The main brush of our floor robot is driven by a toothed belt on the outside of an aluminium side plate. Cover it, so that fingers, hair and grit stay out.

Datum is the brush's axis on the plate's outer face. The large pulley there is 42 mm across, over a bearing flange of 44 mm. The small pulley is on the motor's axis, 77.8 mm ahead and 33.5 mm up; the motor's screws and washers reach 20.5 mm from that axis, and the motor shifts 1 mm either way to tension the belt. The pulleys stand out 25.7 mm from the plate, the motor's shaft 26 mm. The plate ends 22 mm below the brush's axis. From 48 mm ahead of the axis its lower edge lies higher: it rises at 45° from 5.5 mm below the axis to 9.5 mm above it, and then runs level.

Around it there's little room: stay within 25 mm below the brush's axis, 57 mm above it, and 50 mm out from the plate. You may tap the plate. The guard comes off when a belt is changed. 200 a year.

A closed hood that follows the belt's run wastes the least room. It is sintered in PA12: 200 a year don't justify a mould, and the process makes the deep, thin-walled shape without draft.

The walls are 1.5 mm thick. Round the brush the outside radius is 23.8 mm, which keeps inside the 25 mm toward the floor and leaves 0.3 mm round the bearing flange and 1.3 mm round the pulley. Round the motor it is 23 mm, and the inside 21.5 mm. The motor shifts fore and aft, at 45° to its screws, so their washers reach 21.2 mm and keep 0.3 mm from the wall. That end reaches 33.5 + 23 = 56.5 mm up, just under the limit.

Inside it is 28.2 mm deep, 2.5 mm more than the pulleys stand out.

Under the belt's lower run the wall hangs past the plate's raised edge. The wall alone would leave a gap there 27 mm long and up to 5.4 mm wide, which lets in hair and grit; right under the brush the slit is only 0.3 mm. So a web 1.5 mm thick closes that gap, flush with the guard's open rim, from the lower wall to 2 mm past the plate's edge. The web still passes the belt by 2 mm when the guard is drawn off.

Two ears, 3 mm thick, lie flat on the plate, 30 mm along the belt from the brush. Each takes one M3 screw, 29 mm off the centre line, where a key reaches it past the wall.

The part in CadQuery (millimetres):

```python
"""Brush guard. Covers the brush's belt and both pulleys.

The origin is the brush's axis on the plate's outer face. +x runs along the belt to the motor's axis, 23.3 degrees above straight ahead; +y points down and ahead, +z out of the plate.
"""

import math
import cadquery as cq

SIDES = (1, -1)  # below and above the belt
CLEAR = {3: 3.4, 4: 4.5, 5: 5.5, 6: 6.6, 8: 9}
CHEEK_X = 172
CHEEK_T = 8
RING_T = 2.5
CUP_FLANGE_T = 3
BELT_PITCH = 3
BRUSH_TEETH = (16, 40)
BRUSH_BELT = 85
PULLEY_HUB_L, PULLEY_FLANGE_T, PULLEY_FACE = 7.5, 1.2, 10.3
BRUSH_GUARD_RADII, BRUSH_GUARD_WALL, GUARD_EAR, GUARD_EAR_T = (23.8, 23), 1.5, (30, 29), 3  # round brush and motor; along and across the belt
GUARD_WEB = ((61.7, 14), (81.5, 22.5), (40, 22.5))  # its corners: one 2 mm past the plate's raised edge, two within the lower wall


def band_outline(r0, r1, centres):
    """The outline that a band takes round two circles, the first at the origin and the second along +x."""
    way = math.acos((r0 - r1) / centres)
    x, y = math.cos(way), math.sin(way)
    return (
        cq.Workplane("XY")
        .moveTo(r0 * x, -r0 * y)
        .lineTo(centres + r1 * x, -r1 * y)
        .threePointArc((centres + r1, 0), (centres + r1 * x, r1 * y))
        .lineTo(r0 * x, r0 * y)
        .threePointArc((-r0, 0), (r0 * x, -r0 * y))
        .close()
    )


def solve(function, low, high):
    """Where a rising function passes zero."""
    for _ in range(50):
        middle = (low + high) / 2
        low, high = (middle, high) if function(middle) < 0 else (low, middle)
    return low


def belt_centres(teeth, belt):
    r1, r2 = (n * BELT_PITCH / math.tau for n in teeth)
    return solve(lambda c: 2 * math.sqrt(c * c - (r2 - r1) ** 2) + math.pi * (r1 + r2) + 2 * (r2 - r1) * math.asin((r2 - r1) / c) - belt * BELT_PITCH, r1 + r2, 200)


PULLEY_L = PULLEY_HUB_L + 2 * PULLEY_FLANGE_T + PULLEY_FACE
CHEEK_OUT = CHEEK_X + CHEEK_T
BRUSH_CENTRES = belt_centres(BRUSH_TEETH, BRUSH_BELT)
CUP_X = CHEEK_OUT + CUP_FLANGE_T  # the bearing flange's outer face
BRUSH_PULLEY_X = CUP_X + RING_T + PULLEY_L  # the hubs' ends; the teeth lie next to the bearings
GUARD_EARS = [(GUARD_EAR[0], s * GUARD_EAR[1]) for s in SIDES]


def band(sink):
    return band_outline(BRUSH_GUARD_RADII[0] - sink, BRUSH_GUARD_RADII[1] - sink, BRUSH_CENTRES)


depth = BRUSH_PULLEY_X + 2.5 - CHEEK_OUT
ears = (
    cq.Workplane("XY")
    .center(GUARD_EAR[0], 0)
    .slot2D(2 * GUARD_EAR[1] + 10, 10, 90)
    .extrude(GUARD_EAR_T)
    .cut(cq.Workplane("XY").pushPoints(GUARD_EARS).circle(CLEAR[3] / 2).extrude(GUARD_EAR_T))
)
# the web closes the gap under the plate's raised edge
web = cq.Workplane("XY").polyline(GUARD_WEB).close().extrude(BRUSH_GUARD_WALL)

guard = (
    band(0)
    .extrude(depth + BRUSH_GUARD_WALL)
    .union(ears)
    .cut(band(BRUSH_GUARD_WALL).extrude(depth))
    .union(web)
)

result = guard
```
